At the bottom of each shank a rubber foot has to be joined to a square tube. Design the piece between them; we build two a year.

All heights are measured down from the knee's axis. The tube ends at 252 mm and its bore is 21.2 mm square. M4 screws come in from both sides at 224 and 246 mm, through plates that also need backing there. The foot is a U that opens upward, glued on. Its two flat inner sides are 20.8 mm apart and run from 266 mm, at the middle of their hollowed top edge, to 286.6 mm; below that the inside is a half round. The foot's lowest point is at 305 mm.

A landing puts 200 N straight up on the foot while the shank leans 34°. Weight here costs more than anywhere else on the leg, because it swings furthest.

The piece is a plug for the tube with a tongue for the foot, milled in one from 6061. A separate tongue would need a joint just where the foot bends it.

Inside the tube it is 20.8 mm at both ends and waisted to 11 mm between them, with M4 threads right through at 224 and 246 mm. The tongue goes on at the full 20.8 mm down to 285 mm, so both flat sides of the foot can be glued to it. About 19 mm of height is bonded on each side: 200 / (2 × 20.8 × 19) = 0.25 MPa. That is the push alone. At a lean of 34° the landing also has 112 N across the shank, 29.5 mm below the middle of the bond: 3.3 N m, which twists the two glued sides and adds up to 0.9 MPa at their corners. The glue must therefore be chosen for 1.1 MPa on gum rubber, with a margin, and not for 0.25.

Leaning at 34°, the landing has 112 N across the shank. At the upper lightening hole, 45 mm above the ground, that is 5 N m on a section of 634 mm³, or 8 MPa. Two 12 mm holes through the tongue are therefore affordable. The lower corners are chamfered by 3 mm.

The model, in FreeCAD:

```python
"""Foot holder. A long plug, whose tongue stands in the foot."""

import FreeCAD as App
import Part
from FreeCAD import Vector

THIGH = 295
TUBE_START = 43
TUBE_END = THIGH - TUBE_START
PLUG = 20.8
PLUG_L = 34
PLUG_WAIST = (11, 3, 4.5)  # width, land at each end, radius
PLUG_HOLES = (6, 15, 28)  # from the tube's end
KNEE_SCREWS = [TUBE_START + h for h in PLUG_HOLES[::2]]  # at the tube's upper end, down from the knee; LOW_SCREWS mirrors them at its lower end
LOW_SCREWS = [THIGH - k for k in KNEE_SCREWS]
HOLDER_END = 285
HOLDER_HOLES = (12, (260, 275))
X = Vector(1, 0, 0)
NZ = Vector(0, 0, -1)


def both_sides(points):
    """The corners of an outline that is symmetric about its upright axis, from those on its right."""
    return [*points, *((-x, y) for x, y in reversed(points))]


def bar(side):
    """A bar as thick as the plug, from the right side of its outline."""
    points = [Vector(x, y, -PLUG / 2) for x, y in both_sides(side)]
    return Part.Face(Part.makePolygon(points + points[:1])).extrude(Vector(0, 0, PLUG))


def hole(shape, mouths, way, d, depth):
    """Plain holes from their mouths along way."""
    return shape.cut([Part.makeCylinder(d / 2, depth, m, way) for m in mouths])


def waisted(top, bottom):
    """A bar that fits the tube at its ends, with a lead-in, and is slim between them."""
    (waist, land, r), w = PLUG_WAIST, PLUG / 2
    side = [(w - 1, bottom), (w, bottom + 1), (w, bottom + land), (waist / 2, bottom + land), (waist / 2, top - land), (w, top - land), (w, top - 1), (w - 1, top)]
    solid = bar(side)
    # the upright edges in the corners of the waist
    corners = [e for e in solid.Edges if abs(e.CenterOfMass.z) < 0.1 and abs(e.CenterOfMass.x) < waist / 2 + 0.1]
    return solid.makeFillet(r, corners)


plug = waisted(PLUG_L - TUBE_END, -TUBE_END)
tongue = bar([(PLUG / 2 - 3, -HOLDER_END), (PLUG / 2, 3 - HOLDER_END), (PLUG / 2, 1 - TUBE_END)])
holder = plug.fuse(tongue).removeSplitter()
holder = hole(holder, [Vector(0, -a, PLUG / 2) for a in LOW_SCREWS], NZ, 4, PLUG)
holder = hole(holder, [Vector(-PLUG / 2, -a, 0) for a in HOLDER_HOLES[1]], X, HOLDER_HOLES[0], PLUG)

result = holder
Part.show(result)
```
